- Closes one end of a turning wire coil that carries eggs, yet lets them out when the coil turns backward.
- Datum: coil axis, x and y in the plate, mm.
- Coil: 4.5 wire, end ring at 83 radius, clamped by M4 screws at (±76.15, 0).
- Hub: 14 pilot at the centre, M3 threads at (±12.5, 0).
- A plastic flap is held by M3 screws at (±45, -8) and (51, 35). From x = 42 it bends into the coil toward -x, above y = 17.
- Eggs up to 47 across leave past the flap's tip, on the -x side.
- Torque up to 4 N m. Nothing beyond 87 from the axis, because of the floor.
- Droppings and ammonia; one a year.

The plate has to hold the ring, hub and flap and otherwise stay out of the eggs' way. It is laser-cut from 1.5 mm stainless 304, which stands droppings and ammonia, and tumbled so that no edge scores a shell.

I start from a disc of 172 mm and trim it to a band 90 mm wide, which still reaches both clamps. At 4 N m each clamp carries about 26 N.

Above y = 17 the -x side is cut away completely. From that edge to the inside of the wire is 64 mm, so a 47 mm egg passes. About 10 mm of metal remains between the edge and the hub's hole.

On the +x side the cut follows an arc of 42 mm radius. The tongue that it leaves supports the flap's third screw, close to where the flap bends and is pushed by the eggs.

CAD program (CadQuery, mm):

```python
"""Unloading end plate."""

from math import sqrt, cos, radians, sin
import cadquery as cq

CLEAR = {3: 3.4, 4: 4.5, 5: 5.5, 6: 6.6, 8: 8.4}
COIL_R = 83
WIRE_D = 4.5
END_PLATE_D = 172
END_PLATE_W = 90
END_PLATE_T = 1.5
HUB_PILOT = 14
HUB_SCREW_R = 12.5
LINER_SCREWS = [(-45, -8), (45, -8)]
OPENING_Y, OPENING_R = 17, 42  # the eggs leave over this edge of the unloading plate
FLAP_SCREW = (51, 35)


def polar(r, angle, at=(0, 0)):
    return at[0] + r * cos(radians(angle)), at[1] + r * sin(radians(angle))


BUTTON_R = COIL_R - WIRE_D / 2 - 4.6


def make_unloading_end_plate():
    r, top = END_PLATE_D / 2, END_PLATE_W / 2
    opening_centre = (0, OPENING_Y + OPENING_R)
    flat_x = sqrt(r**2 - top**2)
    sill_x = sqrt(r**2 - OPENING_Y**2)
    lip_x = sqrt(OPENING_R**2 - (opening_centre[1] - top) ** 2)

    plate = (
        cq.Workplane("XY")
        .moveTo(-sill_x, OPENING_Y)
        .lineTo(0, OPENING_Y)
        .threePointArc(polar(OPENING_R, -45, opening_centre), (lip_x, top))  # open toward the flap's tip
        .lineTo(flat_x, top)
        .threePointArc((r, 0), (flat_x, -top))
        .lineTo(-flat_x, -top)
        .threePointArc((-r, 0), (-sill_x, OPENING_Y))
        .close()
        .extrude(END_PLATE_T)
        .edges("|Z")
        .filter(lambda e: abs(e.Center().x) > 1)
        .fillet(8)
    )
    hub_screws = [(HUB_SCREW_R, 0), (-HUB_SCREW_R, 0)]
    return (
        plate.copyWorkplane(cq.Workplane("XY", origin=(0, 0, END_PLATE_T)))
        .pushPoints([(0, 0)])
        .hole(HUB_PILOT + 0.2)
        .pushPoints(hub_screws + LINER_SCREWS + [FLAP_SCREW])
        .hole(CLEAR[3])
        .pushPoints([(BUTTON_R, 0), (-BUTTON_R, 0)])
        .hole(CLEAR[4])
    )


result = make_unloading_end_plate()
```
